- Lowest front cross member of an oven cabinet on casters; 120 a year.
- Datum: x from the cabinet's middle, y rearward from its front face, z from the floor.
- It joins two 40 mm square side rails, with inner faces at x = ±409 and z = 108 to 148.
- A folded 1 mm strip covers its front at y = 1 and its top at z = 148. The strip's top has 8 mm holes at x = ±180, y = 21.
- The front cover stands on that strip. The cover's 1 mm bottom flange has captive M6 nuts at x = ±180, y = 21, open downward. With the cover on, they can be reached only from under the cabinet.
- Caster plates, 92 mm square, lie under its ends, centred on x = ±402, y = 48. A caster carries up to 2.5 kN, and its wheel can trail 49 mm further inboard. The side rails' middles are at x = ±429.

Two jobs shape this rail: it stops the side rails from twisting over the casters, and it holds the front cover from below.

It is S235 tube, 40 x 40 x 1.5 mm, sawn to 818 mm, welded between the side rails and powder coated with the frame. A wheel that trails inboard stands 27 + 49 = 76 mm from the side rail's middle. If this rail alone resisted the twist, it would bend with 2500 N x 0.076 m = 190 N m. At the drilled sections that makes about 90 MPa, so 1.5 mm of wall is enough.

The cover's screws sit inside the tube. At x = ±180 the top wall has a 7 mm hole for the M6 thread, and the bottom wall has a 13 mm hole in line with it. The 10 mm screw head and its key pass through the larger hole, and the head then bears under the top wall. No screw shows on the front, and the rail needs no threads of its own.

The part in build123d (millimetres):

```python
"""Toe rail. Its origin is its own middle, which stands at x = 0, y = 21, z = 128 in the cabinet; the axes point the same ways."""

from build123d import *

WIDTH = 900
UNDERSIDE = 100
SKIN = 1
SIDE_X = WIDTH / 2
PAD_T = 8
TUBE = 40
LIGHT_WALL = 1.5
POST_X = SIDE_X - SKIN - TUBE / 2
SPAN = 2 * POST_X - TUBE
TOE_Y = SKIN + TUBE / 2
BASE_Z = UNDERSIDE + PAD_T + TUBE / 2
FLOOR_Z = BASE_Z + TUBE / 2
RAIL_HOLES = (-360, -180, 0, 180, 360)  # places shared by the cabinet's cross rails; this one uses only -180 and 180, for M6 screws
UP = (0, 0, 1)
DOWN = (0, 0, -1)
CUT = Mode.SUBTRACT


def at(x, y, z, way=UP):
    """A place whose z looks that way; on an upright face its y is up."""
    return Location(Plane((x, y, z), x_dir=(1, 0, 0) if way[2] else (-way[1], way[0], 0), z_dir=way))


TOE_RAIL = at(0, TOE_Y, BASE_Z)
QUARTERS = RAIL_HOLES[1::2]
TOE_SCREWS = [at(x, TOE_Y, FLOOR_Z - LIGHT_WALL, DOWN) for x in QUARTERS]


def holes(home, places, d, depth=8):
    """Holes along the screws or fittings at these places, in a piece that stands at home."""
    with Locations(*[home.inverse() * place for place in places]):
        Cylinder(d / 2, 2 * depth, mode=CUT)


def hollow_section(plane, wall, w=TUBE, h=TUBE):
    with BuildSketch(plane) as section:
        RectangleRounded(w, h, 2 * wall)
        RectangleRounded(w - 2 * wall, h - 2 * wall, wall, mode=CUT)
    return section.sketch


with BuildPart() as rail:
    extrude(hollow_section(Plane.YZ, LIGHT_WALL), SPAN / 2, both=True)
    holes(TOE_RAIL, TOE_SCREWS, 7)
    holes(TOE_RAIL, [screw * Pos(0, 0, TUBE) for screw in TOE_SCREWS], 13)

result = rail.part
```
